- Seat for the two bearing blocks of a wheel rocker, on the 8 mm base plate of a welded robot frame.
- Datum: the point midway between the blocks. "In" is toward the robot's middle.
- Blocks: 20 mm thick, centred 22.5 mm in and out. Each has M8 screws at ±33.5 and 6 mm dowels at ±14 along the pivot's cross direction, and a sole 84 mm long.
- The rocker's pin lifts the blocks with 5.5 kN together.
- A 10 mm cross member comes from the inside. Its tip ends 42 mm in, and it should rest on this piece from 100 mm in.
- Both seats must be level to each other after welding.
- 600 a year, indoors.

The frame hangs on this pin, so the blocks pull upward and the force must find its way to the cross member 42 mm away. That is 5.5 x 42 = 231 N m. One thick plate under both blocks takes it: with the base plate it is 18 mm thick and 92 mm wide, which gives 46 MPa.

I cut it from S355 by laser and weld it on. The seat, 73 x 92 mm, is then faced from 12 down to 10 mm and drilled on the finished frame, so welding distortion is cut away. It reaches 4 mm past the soles.

Inward a tail narrows to 36 mm at 100 mm and keeps the full 12 mm. The cross member stands on it over 58 mm. The taper lets the pad fade out while the member grows higher. The M8 threads run through the pad and on into the base plate.

The part in CadQuery (millimetres):

```python
"""Pivot pad."""

import cadquery as cq

FLOAT = 0.5
ROCKER_X = 330
ROCKER_T = 20
PAD_STOCK = 2
PAD_RIM = 4
PIVOT_PAD_T, PIVOT_PAD_END, PIVOT_PAD_TAIL = 10, 240, 36  # a thick pad carries both bearings of a rocker; its tail lies under the cross member
MAIN_BUSH = (30, 34, 16, 42)
BLOCK_T = 20
BLOCK_SCREW = 33.5
BLOCK_EAR = 8.5
BLOCK_DOWEL = 14
DOWEL_D = 6
DOWEL_GRIP = 0.02


def wall_of(bush):
    return (bush[1] - bush[0]) / 2


PIVOT_BLOCK_X = (ROCKER_X - FLOAT - wall_of(MAIN_BUSH) - BLOCK_T / 2, ROCKER_X + ROCKER_T + FLOAT + wall_of(MAIN_BUSH) + BLOCK_T / 2)
PIVOT_X = ROCKER_X + ROCKER_T / 2
PIVOT_PAD_HALF = (PIVOT_BLOCK_X[1] - PIVOT_X + BLOCK_T / 2 + PAD_RIM, BLOCK_SCREW + BLOCK_EAR + PAD_RIM)  # of its faced seat


def make_pivot_pad():
    (x, y), end = PIVOT_PAD_HALF, PIVOT_PAD_END - PIVOT_X
    half = [(x, y), (-x - PAD_RIM, y), (end, PIVOT_PAD_TAIL / 2)]
    piece = (
        cq.Workplane("XY")
        .polyline(half + [(u, -v) for u, v in half[::-1]])
        .close()
        .extrude(PIVOT_PAD_T + PAD_STOCK)
        .edges("|Z")
        .fillet(PAD_RIM)
    )
    seat = cq.Workplane("XY").workplane(offset=PIVOT_PAD_T).rect(2 * x, 2 * y).extrude(PAD_STOCK)
    piece = piece.cut(seat)

    pitch = PIVOT_BLOCK_X[1] - PIVOT_BLOCK_X[0]
    for d, along in ((8, BLOCK_SCREW), (DOWEL_D - DOWEL_GRIP, BLOCK_DOWEL)):
        holes = cq.Workplane("XY").rarray(pitch, 2 * along, 2, 2).circle(d / 2).extrude(PIVOT_PAD_T)
        piece = piece.cut(holes)
    return piece


result = make_pivot_pad()
```
